A rubber bladder holds the oil of an actuator on farm and tipping vehicles. It needs a rigid housing that closes against the flat face of a valve block.

Distances run from that face and from the housing's own axis.
- Bladder: 64.9 x 60.9 mm at the mouth, 61.1 x 57.1 mm at its closed end 109 mm away, with corners hollowed round the four screw axes.
- Its lip, 68.9 x 64.9 mm and 3 mm thick, seals against the block and needs 20 to 25 % squeeze.
- The block has M4 threads 8.2 mm deep at ±31.5, ±30 mm. Screw heads are 7 mm across and are tightened from the bladder's closed end.
- Air must pass freely behind the bladder as it folds and fills.
- Oil pressure reaches 2 bar.
- On one side the cylinder's saddle stands 36.5 mm from the axis and reaches 5.5 mm past the face. Farther along that side, a cylinder cap lies 43.5 mm from the axis.
- Mud, water jets, -20 to +60 °C.
- Low mass counts, as one person lifts the actuator.
- 3,000 a year.

This is a deep, thin shell, and milling it from bar would turn most of the bar into chips. At 3,000 a year it is die-cast in A380 instead, and powder coated. Walls are 1.5 mm with 1° of draft, which matches the bladder's taper. The sides of the four ribs have 1° too, as 12 mm of side parallel to the pull would drag in the die. The ribs thin from 2 mm at the flange to 1.6 mm at the tip. How the walls stand 2 bar is to be tested.

The corners are fluted round the screws at 5.5 mm radius. That leaves over 1 mm round each head and a straight path for the key, and keeps the screws within a 72 mm square flange, which clears the saddle by 0.5 mm.

The flange is 9 mm thick, so an M4 x 16 screw has 7 mm of thread in the block. At 2 bar the joint is pushed apart by 0.2 × 69.5 × 65.5 = 910 N, about 230 N a screw. The screw holes are cored, with taper, and need no drilling.

A recess 2.3 mm deep takes the lip. The rim round it meets the block, so the squeeze is always 0.7 mm, or 23 %, however hard the screws are tightened. A hole in the end lets air in and out. Were it bare, mud could plug it, and water drawn in behind the bladder could freeze and keep it from filling. So the end has a boss outside, 10 mm across and 5 mm high, drilled 4.2 mm and tapped M5 after coating for a hose nipple, with a hose from there to a clean, dry place on the vehicle. The nipple, with its sealing washer, and the hose are asked of the actuator's designer. Boss and wall are 6.5 mm deep together, so a nipple with 5 mm of thread ends 1.5 mm short of the room for the bladder. The hole's inner edge is deburred, as the full bladder presses on it.

The part in FreeCAD (millimetres):

```python
"""Tank."""

from math import radians, sqrt, tan

import FreeCAD as App
import Part
from FreeCAD import Vector

FLANGE_SCREWS = [(x, y) for x in (31.5, -31.5) for y in (30, -30)]
M4_CLEAR = 4.5
FLANGE_W = 72  # the flange is square
TANK_W, TANK_H, TANK_L, TANK_FLANGE_T = 68, 64, 111, 9
FLUTE_R, DRAFT, VENT_D = 5.5, 1, 4.2  # the vent is tapped M5
BOSS_D, BOSS_L = 10, 5  # round the vent, for a hose nipple
RIB_X, RIB_L, RIB_H, RIB_T = 18.5, 13, 2.5, 2
TANK_WALL = 1.5
LIP_OUT = 0.3
LIP_SEAT = 2.3


def arc_point(centre, radius, *towards):
    """The point of a circle that faces a point, or midway between two."""
    direction = sum([(p - centre).normalize() for p in towards], Vector())
    return centre + direction.normalize() * radius


def tank_section(inset, corner):
    """A rectangle whose corners are fluted round the screws."""
    x, y = TANK_W / 2 - inset, TANK_H / 2 - inset
    flute = FLUTE_R + inset
    screw = Vector(*FLANGE_SCREWS[0], 0)

    # centres of the two roundings beside a flute, and where they meet the sides
    reach = flute + corner
    c1 = Vector(x - corner, screw.y - sqrt(reach**2 - (x - corner - screw.x) ** 2), 0)
    c2 = Vector(screw.x - sqrt(reach**2 - (y - corner - screw.y) ** 2), y - corner, 0)
    right = Vector(x, c1.y, 0)
    top = Vector(c2.x, y, 0)
    points = [
        right,
        arc_point(c1, corner, right, screw),
        arc_point(c1, corner, screw),
        arc_point(screw, flute, c1, c2),
        arc_point(screw, flute, c2),
        arc_point(c2, corner, screw, top),
        top,
    ]

    # the same corner in all four quadrants, counterclockwise
    corners = []
    for sx, sy in ((1, 1), (-1, 1), (-1, -1), (1, -1)):
        corners.append([Vector(sx * p.x, sy * p.y, 0) for p in points][:: sx * sy])
    edges = []
    for pts, following in zip(corners, corners[1:] + corners[:1]):
        edges += [Part.Arc(*pts[i : i + 3]).toShape() for i in (0, 2, 4)]
        edges.append(Part.LineSegment(pts[-1], following[0]).toShape())
    return Part.Wire(edges)


def top_edges(shape, z):
    return [e for e in shape.Edges if e.CenterOfMass.z > z - 0.01]


def tank_form(inset, start, end, corner, edge=0, draft=DRAFT):
    """The tank's drafted shape, so far inside its skin."""
    sections = []
    for z in (start, end):
        section = tank_section(inset + (z - TANK_FLANGE_T) * tan(radians(draft)), corner)
        sections.append(section.translated(Vector(0, 0, z)))
    form = Part.makeLoft(sections, True, True)
    if edge:
        form = form.makeFillet(edge, top_edges(form, end))
    return form


def tank_flange():
    """A square plate with round corners, its sides drafted."""
    half, radius = FLANGE_W / 2, 2
    middle = half - radius
    taper = TANK_FLANGE_T * tan(radians(1.5))
    profile = Part.makePolygon([
        Vector(-half, -middle, 0),
        Vector(half, -middle, 0),
        Vector(half - taper, -middle, TANK_FLANGE_T),
        Vector(-half + taper, -middle, TANK_FLANGE_T),
        Vector(-half, -middle, 0),
    ])
    slab = Part.Face(profile).extrude(Vector(0, 2 * middle, 0))
    corner = Part.makeCone(radius, radius - taper, TANK_FLANGE_T,
                           Vector(middle, middle, 0), Vector(0, 0, 1), 90)
    axis = Vector(0, 0, 1)
    others = [slab.rotated(Vector(), axis, 90)]
    others += [corner.rotated(Vector(), axis, angle) for angle in (0, 90, 180, 270)]
    flange = slab.multiFuse(others).removeSplitter()
    return flange.makeFillet(0.7, top_edges(flange, TANK_FLANGE_T))


def tank_skin():
    skin = tank_flange().fuse(tank_form(0, TANK_FLANGE_T, TANK_L, 2.5, 2))

    # round the foot of the tank, where it stands on the flange
    floor = [f for f in skin.Faces
             if f.BoundBox.ZLength < 0.01 and abs(f.CenterOfMass.z - TANK_FLANGE_T) < 0.01][0]
    rim = [w for w in floor.Wires if not w.isSame(floor.OuterWire)][0]
    skin = skin.makeFillet(0.8, rim.Edges)

    # each rib is cut from a slab with drafted sides, which is taller than the rib
    ribs = []
    foot = TANK_H / 2 - 0.5
    slab_top = TANK_FLANGE_T + 2 * RIB_L
    taper = 2 * RIB_L * tan(radians(DRAFT))
    for x in (RIB_X, -RIB_X):
        sides = Part.makePolygon([
            Vector(x - RIB_T / 2, -TANK_H, TANK_FLANGE_T),
            Vector(x + RIB_T / 2, -TANK_H, TANK_FLANGE_T),
            Vector(x + RIB_T / 2 - taper, -TANK_H, slab_top),
            Vector(x - RIB_T / 2 + taper, -TANK_H, slab_top),
            Vector(x - RIB_T / 2, -TANK_H, TANK_FLANGE_T),
        ])
        slab = Part.Face(sides).extrude(Vector(0, 2 * TANK_H, 0))
        for side in (1, -1):
            profile = Part.makePolygon([
                Vector(x - RIB_T, side * foot, TANK_FLANGE_T),
                Vector(x - RIB_T, side * (TANK_H / 2 + RIB_H), TANK_FLANGE_T),
                Vector(x - RIB_T, side * foot, TANK_FLANGE_T + RIB_L),
                Vector(x - RIB_T, side * foot, TANK_FLANGE_T),
            ])
            ribs.append(Part.Face(profile).extrude(Vector(2 * RIB_T, 0, 0)).common(slab))

    # the vent's boss, drafted too
    boss = Part.makeCone(BOSS_D / 2, BOSS_D / 2 - BOSS_L * tan(radians(DRAFT)), BOSS_L,
                         Vector(0, 0, TANK_L))
    return skin.multiFuse(ribs + [boss])


def tank_room():
    room = tank_form(TANK_WALL, 0, TANK_L - TANK_WALL, 1.5, 1)
    others = [tank_form(-LIP_OUT - 0.3, 0, LIP_SEAT, 2.5, 0.5)]
    for x, y in FLANGE_SCREWS:
        others.append(Part.makeCone(M4_CLEAR / 2 + 0.5, M4_CLEAR / 2, TANK_FLANGE_T, Vector(x, y, 0)))
    # lets air in behind the bladder
    others.append(Part.makeCylinder(VENT_D / 2, TANK_WALL + BOSS_L, Vector(0, 0, TANK_L - TANK_WALL)))
    return room.multiFuse(others)


result = tank_skin().cut(tank_room())
Part.show(result)
```
